Inside a refrigerator door, a coil spring sits round the upper hinge pin. The door is then filled with foam, which must not reach the spring's space. Something must keep that space open. Measure downwards from the underside of the door's upper steel plate, on the hinge axis.

- The plate has a 27 mm hole, through which the spring is put in after foaming and can be drawn out later.
- The spring is 24.5 mm across and its lowest coil ends at 85 mm. It should be supported there.
- The pin, 11.8 mm across, ends at 87.7 mm. It reaches 2.5 mm deeper when the door is lifted.
- The nearest other part of the door is 17.5 mm from the axis.
- Foam rises round it, sets and holds it for good.
- 3,000 a year.

A closed-ended cup does this. It is moulded in ABS, with walls of about 1.5 mm, and the foam holds it once set. Until then hot-melt glue holds it to the plate and seals its rim. Without the glue it could drop from the plate and let foam into the spring's space.

Cup and plate are glued together before they go into the door. The plate lies upside down on a jig, whose tapered plug stands up through the hole and centres the cup. The plug is 26.8 mm across at the hole and 26.2 mm at its end, 1 mm short of the ledge, so that the rim sits on the steel. The glue runs all round the outside of the rim, in a bead at most 1.5 mm wide. That reaches 17.3 mm from the axis, still clear of the nearest part.

Its rim meets the underside of the steel plate, where the 28.8 mm mouth surrounds the 27 mm hole. The bore narrows to 26.4 mm at the bottom, which leaves the spring about 1 mm all round. That taper, some 0.8 degrees, is also the draft that lets the long core draw out. The outside tapers with it, from 31.6 mm at the rim, so the wall stays even and keeps within the room in the door.

At 85 mm a ledge supports the spring's last coil. Below it a narrower well, about 13 mm across, takes the pin's end. Its floor is at 92.2 mm, 2 mm beyond the pin's deepest reach.

CAD program (FreeCAD, mm):

```python
"""Sheath, rim upwards on the hinge axis. Z = 0 is the centre of the spring's lowest coil, 83.7 below the plate's underside."""

import math

import FreeCAD as App
import Part
from FreeCAD import Vector

T = 0.8
PLATE_T = 5
DOOR_Z = 1105
DOOR_H = 1310
DOOR_TOP = DOOR_Z + DOOR_H / 2
SPRING_WIRE = 2.5
SPRING_TURNS = 30
SPRING_PITCH = 2.7
LEG_R = 5
TOP_LEG = 8.5
SHEATH_END = -10
LEG_TIP_Z = SPRING_TURNS * SPRING_PITCH + LEG_R + TOP_LEG
CAP_T = 3
CAP_TOP = DOOR_TOP + CAP_T
SPRING_Z = CAP_TOP + 2 - LEG_TIP_Z  # centre of the spring's lowest coil; the spring's upper leg ends 2 above a cap on the door's top


def outline(corners):
    """A face in the XZ plane through corners, the first one sharp; a third number rounds its corner."""
    points = [Vector(c[0], 0, c[1]) for c in corners]
    edges = []
    start = points[0]
    for i in range(1, len(corners)):
        corner = end = following = points[i]
        if len(corners[i]) > 2:
            radius = corners[i][2]
            back = (points[i - 1] - corner).normalize()
            ahead = (points[(i + 1) % len(points)] - corner).normalize()
            half = back.getAngle(ahead) / 2
            end = corner + back * (radius / math.tan(half))
            following = corner + ahead * (radius / math.tan(half))
            middle = corner + (back + ahead).normalize() * (radius / math.sin(half) - radius)
        edges.append(Part.LineSegment(start, end).toShape())
        if len(corners[i]) > 2:
            edges.append(Part.Arc(end, middle, following).toShape())
        start = following
    edges.append(Part.LineSegment(start, points[0]).toShape())
    return Part.Face(Part.Wire(edges))


def make_turned(profile):
    return outline(profile).revolve(Vector(0, 0, 0), Vector(0, 0, 1), 360)


# The rim, at top, is glued to the plate all round before the door is foamed
top, seat = DOOR_TOP - T - PLATE_T - SPRING_Z, -SPRING_WIRE / 2 - 0.05

result = make_turned([(0, SHEATH_END), (8, SHEATH_END, 2), (8.1, seat - 1.5, 0.5), (14.6, seat - 1.5, 2), (15.8, top), (14.4, top),
                      (13.2, seat, 0.5), (6.6, seat, 1), (6.5, SHEATH_END + 1.5, 0.5), (0, SHEATH_END + 1.5)])
Part.show(result)
```
